- Stops a hand from the front touching live parts in an open capacitor bank, while the breaker stays visible and usable.
- Datum: the box's middle; depths forward from the mounting plate.
- Fixed to four M4 posts ending at 60: (-179, 88), (-156, 126), (178, 36), (178, 88).
- Enters through an opening 378 × 278, past corner plates beyond x ±169 and above v 119.
- Breaker: nose 54 × 45 at (-148, 55), reaching 75.5; its shoulders stop at 51.5.
- Capacitors: fronts at 103.6, lids at v -16 or lower, live tabs up to v -3. Leave 12 above the tabs for a failing lid to rise.
- Closed cover: inner face at 110.7. The controller on it reaches back to 91, within x ±58 and v 27 to 119.
- Supply terminals: x -167 to -142, v -86 to -40, fronts at 47.5. Their live screws, at v -54 and -72, are sunk in 4.4 mm holes.
- Load: a hand's push. It must not feed a fire.
- Surroundings 35 °C, warmer inside.
- Needed: 1,000 a year.

Clear flame-retardant polycarbonate, 2 mm thick, insulates and lets the fitter see what he is working near. A flat sheet won't do, because the capacitors stand 44 mm further forward than the posts. So the sheet is routed, as a laser would char polycarbonate's edges, and bent hot into a panel, a step and an apron.

- The panel lies on the posts. Its 56 × 46 mm window leaves 1 mm beside the breaker's nose and 0.5 mm above and below.
- The step's underside is at v 21, 24 mm above the highest tabs. Its top, at v 23, is 4 mm below the controller.
- The apron's face is at 107.4, 3.3 mm behind the cover, and it hangs to v -50, below every lid. It doesn't cover the supply terminals' screws, which lie lower; only their own housings keep fingers off those.

The sheet is 374 mm wide, 2 mm clear of the opening on each side, with rounded notches for the corner plates. A 14 mm edge turned back stiffens the top. Holes of 5.5 mm allow for posts out of place. All four screws are in the panel, so the apron gives when pushed.

The part in OpenSCAD (millimetres):

```openscad
// Touch shield. Keeps a hand from the front, and the controller's ribbon cable, off the live parts behind it while the cover is open; z = 0 is the panel's face.

$fn = 96;

DEPTH = 120;
SHEET = 1.21;
PLATE_T = 1.9;
NOTCH = 20;
PLATE_GAP = 5;
BREAKER_V = 55;
POLE = 18;
BREAKER_X = -148;
SHIELD_W = 374;
SHIELD_T = 2;
SHIELD_R = 2;
SHIELD_TOP = 138;
SHIELD_EDGE = 14;
POST = 60;
SHIELD_STEP = 23;
APRON_Y = 4.5;
APRON_FOOT = -50;
BREAKER_WINDOW = [3 * POLE + 2, 46];
SHIELD_HOLE = 5.5;
POSTS = [[-179, 88], [-156, 126], [178, 36], [178, 88]];
FLOOR_Y = DEPTH - SHEET;
PLATE_Y = FLOOR_Y - PLATE_GAP - PLATE_T;
SHIELD_Y = PLATE_Y - POST - SHIELD_T;

eps = 0.1;
margin = 10;  // the profile runs on past both ends of the sheet, then is cut square

half = SHIELD_T / 2;
top = SHIELD_TOP - half;
step = SHIELD_STEP - half;
apron = SHIELD_Y - APRON_Y - half;

// Rounds outer corners to r_outer and inner corners to r_inner.
module round_corners(r_outer, r_inner) {
    offset(r = -r_inner) offset(delta = r_inner)
        offset(r = r_outer) offset(delta = -r_outer)
            children();
}

// All that lies behind the middle of the sheet, with sharp bends.
module behind_sheet() {
    polygon([
        [top, -SHIELD_EDGE - margin],
        [top, -half],
        [step, -half],
        [step, apron],
        [APRON_FOOT - margin, apron],
        [APRON_FOOT - margin, -SHIELD_EDGE - margin]
    ]);
}

module bent_section(thickness, radius) {
    intersection() {
        difference() {
            round_corners(radius + thickness, radius)
                offset(delta = thickness / 2) behind_sheet();
            round_corners(radius, radius + thickness)
                offset(delta = -thickness / 2) behind_sheet();
        }
        translate([APRON_FOOT, -SHIELD_EDGE])
            square([SHIELD_TOP - APRON_FOOT + margin, SHIELD_EDGE + SHIELD_Y]);
    }
}

module rounded_rectangle(size, r) {
    offset(r = r) square([size[0] - 2 * r, size[1] - 2 * r], center = true);
}

difference() {
    rotate([90, 0, 90])
        linear_extrude(height = SHIELD_W, center = true)
            bent_section(SHIELD_T, SHIELD_R);

    translate([0, 0, -SHIELD_EDGE - eps])
        linear_extrude(height = SHIELD_EDGE + 2 * eps) {
            for (x = [-SHIELD_W / 2, SHIELD_W / 2])  // past the corner tabs
                translate([x, SHIELD_TOP])
                    rounded_rectangle([2 * NOTCH, 2 * NOTCH], SHIELD_R);
            translate([BREAKER_X, BREAKER_V])
                rounded_rectangle(BREAKER_WINDOW, 1);  // DIN 43880
            for (p = POSTS)
                translate(p) circle(d = SHIELD_HOLE);
        }
}
```
